Edge tape up to 45 mm high is pushed forward by this upright roller, 60 a year. From the tape's lower edge, a 6001 bearing (12 mm bore) lies at −23 to −15 mm, held on by an M5 screw and washer from below. A 20 mm freewheel starts at 148 mm, followed by a 7 mm ring and a 6004 bearing that ends at 181 mm; an encoder wheel with a 10 mm bore sits at 183 to 191. The tape channel's near wall is 14.5 mm from the axis. A rubber roller presses the tape on with 120 N at 23 mm. The freewheel drives at 131 rpm, and the tape must leave 5 to 10 % slower than 13.4 m/min. The lower bearing's housing must slide off for service.

Speed settles the diameter. Tape at 12.1 to 12.7 m/min and 131 rpm needs 29.3 to 30.9 mm; I take 30, which also stands 0.5 mm into the channel and so reaches the tape. The 30 mm part runs from 0.5 to 49 mm height, past the tape's upper edge.

Above it a 24 mm stem ends in a shoulder at 148 mm. One ground 20 mm seat then takes freewheel, ring and bearing, and a 9.95 mm stub the encoder wheel, with room for adhesive. The foot is 11.99 mm, a sliding fit, so the lower bearing comes off with its housing once the M5 screw is out.

Bending is small: 120 × 42 × 152 / 194 = 3.9 N m. Wear by the tape decides the material. The roller is turned from 42CrMo4, knurled for grip, hardened at the knurl and ground on the seats.

The model, in CadQuery:

```python
"""Feed roller, upright about z. z = 0 lies 55 mm below the tape's lower edge."""

import math
import cadquery as cq

PITCH = {5: 0.8}
BEARINGS = {"6001": (12, 28, 8), "6004": (20, 42, 12)}
DRILL_POINT = 140
LEAD_IN = 0.5
SEAT = 0.01  # bearing seats on shafts, k5
GEAR_Z = 203
BASE_TOP = 40
TOP_BEARING_Z = 224
ROLLER_D = 30
ROLLER_Z = (55.5, 104)
FEED_BEARING_Z, FOOT_WASHER = BASE_TOP - BEARINGS["6001"][2], (5.3, 15, 1.2)
FEED_SCREW_D, FEED_SCREW_LENGTH = 5, 16
FEED_SCREW_SEAT = FEED_BEARING_Z - FOOT_WASHER[2]


def threaded(z, d, length):
    """The cutter for a tapped hole on the axis, upwards from z, for a thread of that length."""
    pitch = PITCH[d]
    depth, core = length + 1.5 * pitch + 0.2, round((d - pitch) * 10 + 0.01) / 10
    core_depth = depth + 1.5 * pitch + 0.3
    tip = core_depth + core / 2 / math.tan(math.radians(DRILL_POINT / 2))
    return (
        cq.Workplane("XZ", origin=(0, 0, z))
        .polyline([(0, 0), (d / 2, 0), (d / 2, depth), (core / 2, depth), (core / 2, core_depth), (0, tip)])
        .close()
        .revolve(360, (0, 0), (0, 1))
    )


SHOULDER_D = 24
TOP_JOURNAL = (BEARINGS["6004"][0] + SEAT) / 2
ENCODER_Z = TOP_BEARING_Z + BEARINGS["6004"][2]
ENCODER_SHAFT = 10
FEED_ENDS = (FEED_BEARING_Z + 0.3, 246)
FEED_JOURNAL = BEARINGS["6001"][0] / 2 - 0.006  # g6: with the end screw out, the lower bearing slides off it with its housing

(foot, top), journal, stub = FEED_ENDS, FEED_JOURNAL, ENCODER_SHAFT / 2 - 0.025  # the encoder's wheel is bonded on the stub
profile = [
    (0, foot),
    (journal - LEAD_IN, foot),
    (journal, foot + LEAD_IN),
    (journal, BASE_TOP),
    (8, BASE_TOP),
    (8, ROLLER_Z[0]),
    (ROLLER_D / 2 - 1, ROLLER_Z[0]),
    (ROLLER_D / 2, ROLLER_Z[0] + 1),
    (ROLLER_D / 2, ROLLER_Z[1] - 1),
    (ROLLER_D / 2 - 1, ROLLER_Z[1]),
    (SHOULDER_D / 2, ROLLER_Z[1]),
    # The top of the roller's shaft: a shoulder, then one seat for the freewheel, the ring and the bearing.
    (SHOULDER_D / 2, GEAR_Z - 0.3),
    (SHOULDER_D / 2 - 0.3, GEAR_Z),
    (TOP_JOURNAL, GEAR_Z),
    (TOP_JOURNAL, ENCODER_Z + 1 - LEAD_IN),
    (TOP_JOURNAL - LEAD_IN, ENCODER_Z + 1),
    (stub, ENCODER_Z + 1),
    (stub, top - LEAD_IN),
    (stub - LEAD_IN, top),
    (0, top),
]
roller = (
    cq.Workplane("XZ")
    .polyline(profile)
    .close()
    .revolve(360, (0, 0), (0, 1))
    .cut(threaded(FEED_SCREW_SEAT, FEED_SCREW_D, FEED_SCREW_LENGTH))
)

result = roller
```
